Six horizontal arms join the poles of a 40.5 kV indoor circuit breaker to its cubicle, each carrying 1,250 A at 50 Hz, 31.5 kA for 4 s and an 80 kA peak, at which arms 400 mm apart repel each other with 3.2 kN per metre. Distances count from the pole's terminal, a flat 78 mm copper face with a central M16 thread 30 mm deep: a resin sleeve bored 55.4 mm closes round the arm at 179 to 185 mm; 16 sprung fingers rest their 14 mm heels on a 45 mm circle from 188 mm on; their cage, two discs bored 49.3 mm between 210 and 228 mm, slips on from the free end and must float 3 mm sideways; and the cubicle's contact comes as near as 235 mm. Racking loads each arm with 420 N along its axis, and 4,800 are needed a year, for -25 to 40 °C.

Current sets the metal, and the floating fingers set the tip. The arm is drawn ETP copper bar, drilled and turned, then silvered for its joints.

The shank is 55 mm in diameter with a 36 mm bore. At 50 Hz the current keeps mostly to the outer 9 mm or so, and the wall is 9.5 mm. Its 1,358 mm² carry 0.9 A/mm², and the bore saves 1.9 kg of copper. The bore also lets an M16 screw and its key in from the tip, to clamp the 20 mm floor against the terminal.

A groove 45 mm in diameter and 14.2 mm wide takes the heels. It is the narrowest section that carries current: 573 mm², 2.2 A/mm². The 49 mm land beyond it holds the heels against the racking pull, yet passes through the cage's discs.

Past the land the tip is only 43 mm, which leaves the cage 3.15 mm to float. It ends at 231 mm, 4 mm short of the cubicle's contact.

Even as a free cantilever at 80 kA, the shank bends with only 3.2 kN/m x (0.25 m)² / 2 = 100 N m, about 7.5 MPa.

CAD program (CadQuery, mm):

```python
"""Contact arm. Its tip is necked inside the cage, so that the whole tulip rocks on the fingers' heels and finds the fixed contact."""

import cadquery as cq

TERMINAL_Y = 145
ARM_D, ARM_BORE, ARM_FLOOR, ARM_LAND, TULIP_FLOAT = 55, 36, 20, 5, 3
TULIP_Y = 333
TULIP_BORE = 49
HEEL_L = 14
CAGE_AT = (22, 38)
ARM_GROOVE = TULIP_Y - TERMINAL_Y
ARM_L = ARM_GROOVE + CAGE_AT[1] + 5


def stepped(start, *steps, edge=0.5):
    """A shaft along Z from start, in steps of (diameter, end), with both ends chamfered."""
    profile = [(0, start)]
    for d, end in steps:
        profile += [(d / 2, start), (d / 2, end)]
        start = end
    profile.append((0, start))
    shaft = cq.Workplane("XZ").polyline(profile).close().revolve(360, (0, 0, 0), (0, 1, 0))
    return shaft.faces("<Z or >Z").edges("%CIRCLE").chamfer(edge)


result = (
    stepped(
        0,
        (ARM_D, ARM_GROOVE - 0.1),
        (TULIP_BORE - 4, ARM_GROOVE + HEEL_L + 0.1),
        (TULIP_BORE, ARM_GROOVE + HEEL_L + ARM_LAND),
        (TULIP_BORE - 2 * TULIP_FLOAT, ARM_L),
        edge=1,
    )
    .faces(">Z")
    .workplane(origin=(0, 0, 0))
    .cboreHole(17, ARM_BORE, ARM_L - ARM_FLOOR)
)
```
